The wardrobe's floor is a frame round a panel, and this rail closes the frame at each end. Take the outer long edge, the underside and mid-length as datums.

- Front and rear rails: 25 thick, faces 410 apart, each with a groove 12 deep from 6.9 to 16.1 above the underside.
- Floor panel: begins 70 in from the outer edge, flush on top. Its 9 mm tongue reaches 11.5 towards you, from 7 to 16 up.
- Wardrobe side: stands on top, held by two 4 mm screws from above, 32 in from the outer edge and 150 either side of the middle. They bite 20.
- Base: a 22 mm cross board underneath, flush with the outer edge or 25 in.

The panel may hand you 100 N. Humidity runs from 45 to 70%. Quantity: 400 a year.

I make it from teak, 70 wide and 25 thick, with the grain along its length, so that it is flush with the frame and the panel.

All the joints lie at one height. A 9 mm tongue on each end enters the front and rear grooves by 11.5 of their 12, and a groove 9.2 wide and 12 deep along the inner edge takes the panel. The groove runs straight out through the tongues, which leaves them 58 wide and spares a stopped cut. The tongues are glued in.

The panel bears on the 6.9 lip under the groove. With 100 N at its tip the stress is 100 × 12 / (410 × 6.9² / 6) = 0.4 N/mm², which is small even across the grain.

Two 2.8 mm pilot holes for the side's screws go 21 deep and stop 4 above the underside. The long edges are eased by 1.5. The rail is sawn, routed and oiled.

CAD program (OpenSCAD, mm):

```openscad
// Floor end rail.

$fn = 96;

EASE = 1.5;
FIT = 0.2;
PLAY = 0.5;
GROOVE = 12;  // depth of the grooves in all frames
PANEL_T = 9;
SCREW_D = 4;
BITE = 20;  // how far a case screw goes into the piece that holds it
PILOT = [[3, 2.1], [3.5, 2.5], [4, 2.8]];
DEPTH = 600;
FLOOR_T = 25;
TOP_T = 45;
POST_W = 45;
// front and rear posts and rails; end rails
FRONT_D = 120;
REAR_D = 70;
END_W = 70;
DECK_PANEL_T = 18;  // floor and top panels
RAIL_SCREW_X = 13;
RAIL_SCREW_Y = 150;
REAR_Y = DEPTH - REAR_D;
SPAN = REAR_Y - FRONT_D;
TONGUE = GROOVE - PLAY;
eps = 0.01;

// A planed board, with its four long edges eased.
module plank(length, width, thick) {
    rotate([90, 0, 0])
        linear_extrude(height = length, center = true)
            offset(r = EASE)
                offset(delta = -EASE)
                    square([width, thick]);
}

top = false;

thick = top ? TOP_T : FLOOR_T;
groove_z = thick - DECK_PANEL_T + PANEL_T / 2;  // middle of the groove and the tongues

module tongues() {
    translate([END_W / 2, 0, groove_z])
        cube([END_W, SPAN + 2 * TONGUE, PANEL_T], center = true);
}

module groove() {
    translate([END_W - GROOVE, -DEPTH / 2, groove_z - (PANEL_T + FIT) / 2])
        cube([GROOVE + eps, DEPTH, PANEL_T + FIT]);
}

module rail() {
    difference() {
        union() {
            plank(SPAN, END_W, thick);
            tongues();
        }
        groove();
        for (y = [-RAIL_SCREW_Y, RAIL_SCREW_Y])
            translate([POST_W - RAIL_SCREW_X, y, top ? -eps : thick - BITE - 1])
                cylinder(d = lookup(SCREW_D, PILOT), h = BITE + 1 + eps);
    }
}

rail();
```
